This part carries a gearmotor's torque into a two-piece track sprocket, and holds the sprocket on. Distances run outward along the shaft from the robot's centre line, in mm.

The motor's boss ends at 36. Its 4 mm shaft ends at 44 and has a flat, 3.5 over the flat, from 36.5 outward. Two screw heads, 5.6 across, stand 8.5 from the axis and reach out to 37.9.

The sprocket's halves have hexagonal sockets, 8.2 across flats, from 52 to 55 and from 55 to 58. A cap with a 4.3 hole closes the outer one at 58. An M4 screw comes through it and ends at 49.3. It must clamp the outer half only. The inner half's hub leaves a 12.1 bore inside 52.

Torque reaches 0.15 N m at stall, in both directions. Pupils fit it with hex keys. We need 8,000 a year.

The coupler has to grip a small flatted shaft and be screwed together repeatedly by pupils, so it needs metal threads. Free-cutting brass C360 turns and taps quickly. The hexagon is milled afterwards.

The body is 11 mm across, inside the 12.1 mm bore, and starts at 36.5, half a millimetre off the boss. A 1.2 mm chamfer at that end clears the motor's screw heads, which would otherwise pass within 0.2 mm.

An M3 set screw 4 mm from the end bears on the flat. Stall puts 0.15 / 0.002 = 75 N at the shaft's surface. The wall gives the screw about 3.5 mm of thread.

The hexagon is 8 mm across flats and 6.2 long. Its end meets the cap at 58, while its shoulder stays 0.2 mm short of the inner half, so the screw clamps only the outer one. The M4 thread holds 8.7 mm of the screw.

The part in build123d (millimetres):

```python
"""Coupler. Bored for the motor's shaft at z = 0, which lies 36.5 from the robot's centre line; z runs outward.
The hexagon and its M4 thread drive and hold the sprocket. Threads are drawn as plain holes of their full diameter:
the shaft's 4 mm bore goes 9 deep, and the rest is drilled 3.3 and tapped M4."""

from build123d import *

EDGE = 0.3  # chamfer on turned ends
SPROCKET_SPLIT = 55
HUB_FLOOR = 3
HEX_AF = 8
HUB_FLOAT = 0.2
HEX_LENGTH = 2 * HUB_FLOOR + HUB_FLOAT
COUPLER_D = 11
COUPLER_FROM = 36.5
SET_SCREW_AT = 4
COUPLER_RELIEF = 1.2
SHAFT_D = 4


def rod(d, z0, z1, at=((0, 0),), mode=Mode.ADD):
    """Upright cylinders from z0 to z1, in the part that is being built."""
    with Locations(*[(x, y, (z0 + z1) / 2) for x, y in at]):
        Cylinder(d / 2, abs(z1 - z0), mode=mode)


def turned(profile, mode=Mode.ADD):
    """Revolves a closed (r, z) profile about Z, in the part that is being built. A third number rounds its corner."""
    with BuildSketch(Plane.XZ) as section:
        with BuildLine():
            Polyline(*[corner[:2] for corner in profile], close=True)
        make_face()
        for r, z, radius in (corner for corner in profile if len(corner) > 2):
            fillet(section.vertices().sort_by_distance((r, z, 0))[0], radius)
    revolve(section.sketch, Axis.Z, mode=mode)


COUPLER_BODY = SPROCKET_SPLIT - HUB_FLOOR - HUB_FLOAT - COUPLER_FROM
COUPLER_LENGTH = COUPLER_BODY + HEX_LENGTH

with BuildPart() as coupler:
    rod(COUPLER_D, 0, COUPLER_BODY)
    chamfer(coupler.edges().sort_by(Axis.Z)[0], COUPLER_RELIEF)
    with BuildSketch(Plane.XY.offset(COUPLER_BODY)):
        RegularPolygon(HEX_AF / 2, 6, major_radius=False)
    extrude(amount=HEX_LENGTH)
    turned([(HEX_AF / 2 - EDGE, COUPLER_LENGTH), (HEX_AF / 2 + 1, COUPLER_LENGTH - 1 - EDGE), (HEX_AF / 2 + 1, COUPLER_LENGTH)], Mode.SUBTRACT)
    rod(SHAFT_D, 0, COUPLER_LENGTH, mode=Mode.SUBTRACT)
    chamfer(coupler.edges().group_by(Axis.Z)[0].sort_by(SortBy.RADIUS)[0], EDGE)
    with BuildSketch(Plane.XZ), Locations((0, SET_SCREW_AT)):
        Circle(3 / 2)
    extrude(amount=-COUPLER_D, mode=Mode.SUBTRACT)

result = coupler.part
```
